In a tray seeder one cylinder pushes twelve punches down together. The punches sit on a removable strip, and the strip needs a bar to carry it.

Datum: the centre of the strip's top face, which lies flat against your part. The strip is 524 x 25, and M6 screws come up through it at x ±252. The punches are at a pitch of 42, from -231 to 231, and push up with 20 N each; a jam can bring the total to 754 N.

On top, at x 0, a 17 mm hexagon coupler pulls and pushes by an M8 thread. At x ±128 stand guide rods of 10 with M6 threads in their ends. At the right a small valve, 14 thick, hangs on a vertical face at x 335, with two M4 screws at y ±7, z 6.

The outer punches may lag the middle ones by 1 mm at most. Keep it light: springs have to lift it. Damp air. 300 a year.

Lightness and damp both point to aluminium, so this is 6061-T6 flat bar, 30 x 12, sawn to 670. Its right end is then the valve's face at x 335, with two M4 threads 13 deep.

Since the strip lies flat against the underside, the M8 and the two M6 screws are countersunk from below. The strip's own screws go into M6 threads at ±252, outside the last punch, so a kit changes with two screws.

The coupler holds the middle, and each half is a cantilever. Six punches at 20 N make 15 N m there. The countersunk hole leaves about 400 mm³, so 38 MPa; 754 N spread evenly gives 118 MPa, still well below yield.

At 240 N the outermost punch lags by 0.7 mm, inside the 1 mm allowed, even without counting the strip's stiffness.

The model, in build123d:

```python
"""Punch carrier."""

from collections import namedtuple
from build123d import *

SIDES = (1, -1)  # right, left
TRIP_SCREW = (7, -21)
BAR_L = 670
BAR_W = 30
BAR_T = 12
KIT_SCREW_X = 252
ROD_X = 128
G18, G14 = 9.73, 13.16
THREAD = {3: 0.5, 4: 0.7, 5: 0.8, 6: 1, 8: 1.25, 10: 1.5, 12: 1, 14: 1, 16: 2, 22: 1.5, 28: 1.5, 48: 1.5, G18: 0.907, G14: 1.337}
CLEAR = {3: 3.4, 4: 4.5, 5: 5.5, 6: 6.6, 8: 9}
X = Vector(1, 0, 0)
Z = Vector(0, 0, 1)
UP = (Align.CENTER, Align.CENTER, Align.MIN)


def facing(point, way, x=None):
    """A place at point whose z axis runs along way."""
    return Plane(origin=point, z_dir=way, x_dir=x).location


Bore = namedtuple("Bore", "at into d depth kind blind sink", defaults=("drill", False, 0))


def clearance(at, into, screw, depth, sunk=False):
    return Bore(at, into, CLEAR[screw], depth, sink=2.24 * screw * sunk)


def tapped(at, into, screw, depth, blind=False):
    return Bore(at, into, screw, depth, "tap", blind)


def tap_drill(d):
    return {8: 6.8, G18: 8.8}.get(d, d - THREAD[d])


def drill(holes):
    for hole in holes:
        with Locations(facing(hole.at, hole.into)):
            Cylinder(hole.d / 2, hole.depth, align=UP, mode=Mode.SUBTRACT)
            if hole.kind == "tap" and hole.blind:
                Cylinder(tap_drill(hole.d) / 2, hole.depth + 2 * THREAD[hole.d], align=UP, mode=Mode.SUBTRACT)
            if hole.sink:
                Cone(hole.sink / 2, hole.d / 2, (hole.sink - hole.d) / 2, align=UP, mode=Mode.SUBTRACT)


def drilled_bar(x, y, z, holes):
    """A length of flat bar between the given limits, with its holes."""
    with BuildPart() as bar:
        with BuildSketch(Plane.XY.offset(z[0])):
            with Locations((sum(x) / 2, sum(y) / 2)):
                Rectangle(x[1] - x[0], y[1] - y[0])
        extrude(amount=z[1] - z[0])
        drill(holes)
    return bar.part


def about(size):
    return -size / 2, size / 2


BAR_BOX = (about(BAR_L), about(BAR_W), (0, BAR_T))
BAR_HOLES = [clearance((0, 0, 0), Z, 8, BAR_T, True), *[clearance((s * ROD_X, 0, 0), Z, 6, BAR_T, True) for s in SIDES],
             *[tapped((s * KIT_SCREW_X, 0, 0), Z, 6, BAR_T) for s in SIDES], *[tapped((BAR_L / 2, s * TRIP_SCREW[0], BAR_T / 2), -X, 4, 13, True) for s in SIDES]]

result = drilled_bar(*BAR_BOX, BAR_HOLES)
```
